This part is both the piston seal and half of the outlet valve in a soap pump. Depths count from the bottle neck's top, with the pump at rest.

It slides in a 12.3 mm barrel that narrows to 12.2 mm over 19 mm of travel. A fixed sleeve, 10.4 to 12.0 mm in diameter, stops it at 4.4 mm. A vent hole of 1.4 mm at 7 mm depth must be covered at rest.

From above comes the stem's foot: 9.4 mm outside, 7.5 mm bore, ending at 5.5 mm, with the bore's roof at 3.2 mm. From below, a flat valve disc of 10.4 mm presses at 10 mm depth with up to 7.7 N; its 5.4 mm shank passes through. When stem and disc start down, the part must lag by 1 mm to open the outlet, then be driven. Soap must not leak past it. It is made 300,000 times a year.

To lag, the ring must be held harder by the barrel than by the stem. Two full lips, 12.45 mm across, press on the barrel. The inner sleeve seals in the stem's foot at 7.65 mm, but flares only over its last 0.6 mm and so drags less.

LDPE is soft enough to seal at this 0.15 mm of tightness. The lips thin from 0.8 mm at the root to 0.5 mm at the edge, so they give easily. They stand 5.2 mm apart and straddle the vent at rest.

A 1 mm web joins them, its top 6.5 mm deep, which leaves the stem its 1 mm of lost travel. Below the web a seat of 7.9 mm outside diameter meets the disc. It is wider than the stem's bore, so the ring cannot be fitted upside down. The 5.7 mm hole passes the shank, and the mould feeds the web there, away from the seals.

The model, in CadQuery:

```python
"""Piston ring. Drawn unsqueezed: two lips seal in the barrel, a lighter one in the stem's foot, and the seat on the valve disc."""

from math import radians, tan
import cadquery as cq

DRAFT = 0.6
BORE_D = 12.3
SLEEVE_Z = -4.4
STEM_FOOT_BORE = 7.5
LIP_GRIP, SLEEVE_GRIP = 0.15, 0.15  # on the diameter; the barrel holds the ring over twice as hard as the stem does, which works the outlet
RING_H, RING_WAIST_D, RING_WALL, RING_EDGE_T, RING_WEB_T = 5.2, 12, 0.8, 0.5, 1
RING_SLEEVE_D, RING_BORE, RING_SEAT_D = 7.4, 5.7, 7.9  # the seat is too wide for the stem's foot, so the ring goes in one way up only
SLEEVE_LIP_H, SLEEVE_ROOT_R = 0.6, 0.25  # the sleeve flares only at its edge, so that it drags little
RING_WEB_TOP = SLEEVE_Z - (RING_H - RING_WEB_T) / 2
VALVE_Z = -10


def slope(height, angle=DRAFT):
    return abs(height) * tan(radians(angle))


top, bottom, web = SLEEVE_Z, SLEEVE_Z - RING_H, RING_WEB_TOP - RING_WEB_T
lip, waist, sleeve, seat = (BORE_D + LIP_GRIP) / 2, RING_WAIST_D / 2, (STEM_FOOT_BORE + SLEEVE_GRIP) / 2, RING_SEAT_D / 2
ring = (
    cq.Workplane("XZ")
    .moveTo(RING_BORE / 2, RING_WEB_TOP)
    .lineTo(sleeve - RING_EDGE_T, top)
    .lineTo(sleeve, top)
    .lineTo(RING_SLEEVE_D / 2, top - SLEEVE_LIP_H)
    .lineTo(RING_SLEEVE_D / 2, RING_WEB_TOP + SLEEVE_ROOT_R)
    .tangentArcPoint((RING_SLEEVE_D / 2 + SLEEVE_ROOT_R, RING_WEB_TOP), relative=False)
    .lineTo(waist - RING_WALL, RING_WEB_TOP)
    .lineTo(lip - RING_EDGE_T, top)
    .lineTo(lip, top)
    .lineTo(waist, RING_WEB_TOP)
    .lineTo(waist, web)
    .lineTo(lip, bottom)
    .lineTo(lip - RING_EDGE_T, bottom)
    .lineTo(waist - RING_WALL, web)
    .lineTo(seat + slope(web - VALVE_Z, 1), web)
    .lineTo(seat, VALVE_Z)
    .lineTo(seat - RING_WALL, VALVE_Z)
    .lineTo(RING_BORE / 2, web)
    .close()
    .revolve(360, (0, 0, 0), (0, 1, 0))
)

result = ring
```
